Each rear wheel of our tow tractor turns on a fixed axle of its own, held at one end. Take the tyre's inner face as zero, outward positive.

A welded steel plate, nominally 25 thick but scattering by ±1.03, lies from −33 to −8 and has a 25 mm hole. Its back can be reached with a spanner. Two 6206 bearings (30 × 62 × 16) sit at 2 to 18 and 44 to 60, with a spacer between them. A flat cap closes the wheel at 60 and must clamp the inner rings; it has two countersunk M6 holes, 20 apart.

The tyre's middle is at 32.5. It carries 2,000 N; allow 4,000 N for shocks. The axle must not work loose, and a fitter must be able to replace it. Make 300 a year.

The load bends the axle hardest where it enters the plate: 4,000 × 40.5 = 162 N m. On a diameter of 25 that is 106 MPa, comfortable for C45. All surfaces are round, so it is turned from bar.

A 25.03 end presses into the plate's hole, up to a 38 mm shoulder. An M10 thread in that end takes a bolt and washer, which pull the shoulder tight. The end stops 1.5 mm inside the nominal plate, so even the thinnest plate lets the washer bear on the plate and not on the axle.

Outward of the shoulder, a 30 mm seat carries both bearings. It ends at 59.5, half a millimetre short of the cap, so the cap presses on the inner ring. Two M6 threads, 14 deep, take the cap's screws.

The part in build123d (millimetres):

```python
"""Stub axle."""

import math
from build123d import *

PITCH = {3: 0.5, 4: 0.7, 5: 0.8, 6: 1, 8: 1.25, 10: 1.5, 16: 2}  # ISO metric coarse


def sin(angle):
    return math.sin(math.radians(angle))


def tan(angle):
    return math.tan(math.radians(angle))


def grid(us, vs):
    return [(u, v) for u in us for v in vs]


def both(size, middle=0):
    return (middle - size, middle + size)


REAR_IN = 368
AXLE_PLATE_Y, AXLE_PLATE_T = 335, 25
AXLE_SUNK = 1.5  # the stub axle ends inside the raw plate, so that its bolt draws its shoulder tight


def level(z):
    return Plane.XY.offset(z)


def rounded_line(corners, closed=False):
    """Lines through corners (u, v, size): a positive size is a radius, a negative one a chamfer."""
    points = [Vector(*c[0]) if isinstance(c[0], tuple) else Vector(c[0], c[1]) for c in corners]
    sizes = [c[1] if isinstance(c[0], tuple) else c[2] if len(c) > 2 else 0 for c in corners]
    runs = []
    for k, (p, size) in enumerate(zip(points, sizes)):
        a, b = (points[k - 1] - p).normalized(), (points[(k + 1) % len(points)] - p).normalized()
        half = a.get_angle(b) / 2
        if size > 0:
            runs.append((p + a * (size / tan(half)), p + (a + b).normalized() * (size / sin(half) - size), p + b * (size / tan(half))))
        else:
            runs.append((p - a * size, p - b * size) if size else (p,))
    edges = []
    for k, run in enumerate(runs):
        if len(run) > 1:
            edges.append(Edge.make_three_point_arc(*run) if len(run) == 3 else Edge.make_line(*run))
        following = runs[(k + 1) % len(runs)][0]
        if (closed or k < len(runs) - 1) and (following - run[-1]).length > 1e-6:
            edges.append(Edge.make_line(run[-1], following))
    return Wire(edges)


class Outline(BaseSketchObject):
    """A polygon with rounded or chamfered corners."""

    def __init__(self, corners, mode=Mode.ADD):
        face = Face(rounded_line(corners, closed=True))
        super().__init__(face if face.normal_at().Z > 0 else -face, mode=mode)


def bores(plane, d, points, depth):
    with Locations(*[plane.location * Pos(*p) for p in points]):
        Hole(d / 2, depth)


def blind_taps(plane, d, points, depth):
    bores(plane, d, points, depth)
    bores(plane, round(d - PITCH[d], 1), points, depth + 3 * PITCH[d])


def turned(profile, plane=Plane.XZ, mode=Mode.ADD):
    """Revolves (radius, height) about the plane's upright axis."""
    with BuildSketch(plane) as section:
        Outline(profile)
    revolve(section.sketch, Axis(plane.origin, plane.y_dir), mode=mode)


WHEEL_BEARINGS, CAP_Z, CAP_SCREWS = (2, 44), 60, grid(both(10), (0,))

root = AXLE_PLATE_Y - REAR_IN
with BuildPart() as axle:
    turned([(0, root + AXLE_SUNK), (12.515, root + AXLE_SUNK, -1), (12.515, root + AXLE_PLATE_T), (19, root + AXLE_PLATE_T, -0.5), (19, WHEEL_BEARINGS[0], -0.5), (15, WHEEL_BEARINGS[0]),
            (15, CAP_Z - 0.5, -0.8), (0, CAP_Z - 0.5)])
    blind_taps(level(CAP_Z - 0.5), 6, CAP_SCREWS, 14)
    blind_taps(level(root + AXLE_SUNK), 10, [(0, 0)], 17)

result = axle.part
```
